- The middle bar of a three-screen mount. Positions count from its middle.
- Carries screen brackets at 0 and ±156 mm, each with two M8 screws 40 mm apart across the bar. They must slide along it for setting.
- Rests on two posts. Their M8 screws come from below at ±225 mm in the front row and ±239 mm in the rear row, the rows 40 mm apart.
- Plates above and below join it to the side bars, with M8 screws 20 and 42 mm from each end.
- Bought end caps: two ribbed pegs of 6.84 mm, 40 mm apart. Between cap and bar that pitch may be out by 0.4 mm.
- Screen: 8 kg, at up to 1.5 g.
- 60 a year.

Sliding brackets and screws from above and below call for slots on both faces, so the bar is a slotted aluminium extrusion, 80 x 40 mm, laid flat and sawn to 766 mm.

- **Two rows of slots:** 40 mm apart, like the brackets' screws. Each bracket has two screws across the bar and can't swivel. The slots take M8 nuts.
- **Load:** 8 x 9.81 x 1.5 = 118 N in the middle of a 464 mm span is 14 N m, little for a section 40 mm deep.
- **Cores:** one is round, 6.8 mm, and grips a peg of the end cap. The other is 6.8 x 7.8 mm, long toward the first. It gives ±0.5 mm along the pitch, against the 0.4 mm asked, and still grips its peg between the flats. With two round cores many caps wouldn't go in.

The oblong core is in the die, so it adds no operation. Hollows at the corners and in the middle save weight.

CAD program (CadQuery, mm):

```python
"""Centre rail, drawn from one end: z runs along the bar, whose middle lies at z = 383, and y points up."""

import cadquery as cq

GRID, SLOT_OPEN, SLOT_LIP, SLOT_DEPTH, PROFILE_CORE = 40, 8.2, 4.3, 13.6, 6.8
OBLONG_CORE = 7.8  # a wide profile's second core is so long toward the first: one peg of an end cap locates, the other grips between the flats
CENTRE_RAIL = 766


def mirrored(half):
    """The closed outline that a half, drawn on the +x side, gives."""
    return [*half, *[(-x, y) for x, y in reversed(half)]]


length = CENTRE_RAIL
half = GRID / 2

groove = (
    cq.Workplane("XY")
    .polyline(mirrored([(SLOT_OPEN / 2, half + 1), (SLOT_OPEN / 2, half - SLOT_LIP), (10, half - SLOT_LIP), (10, half - 6), (4.5, half - SLOT_DEPTH)]))
    .close()
    .extrude(length)
)
corners = (
    cq.Workplane("XY")
    .rarray(2 * (GRID - 5), 2 * (half - 5), 2, 2)
    .rect(5, 5)
    .extrude(length)
    .edges("|Z")
    .fillet(1)
)
chamber = (
    cq.Workplane("XY")
    .polyline(mirrored([(6, -16), (6, -12), (13, -4), (13, 4), (6, 12), (6, 16)]))
    .close()
    .extrude(length)
    .edges("|Z")
    .fillet(1)
)
round_core = cq.Workplane("XY").center(-half, 0).circle(PROFILE_CORE / 2).extrude(length)
oblong_core = cq.Workplane("XY").center(half, 0).slot2D(OBLONG_CORE, PROFILE_CORE).extrude(length)

result = (
    cq.Workplane("XY")
    .box(2 * GRID, GRID, length, centered=(True, True, False))
    .edges("|Z")
    .fillet(4)
    .cut(corners)
    .cut(chamber)
    .cut(round_core)
    .cut(oblong_core)
)
for x, turns in ((-half, (0, 90, 180)), (half, (0, -90, 180))):
    for turn in turns:
        result = result.cut(groove.rotate((0, 0, 0), (0, 0, 1), turn).translate((x, 0, 0)))
```
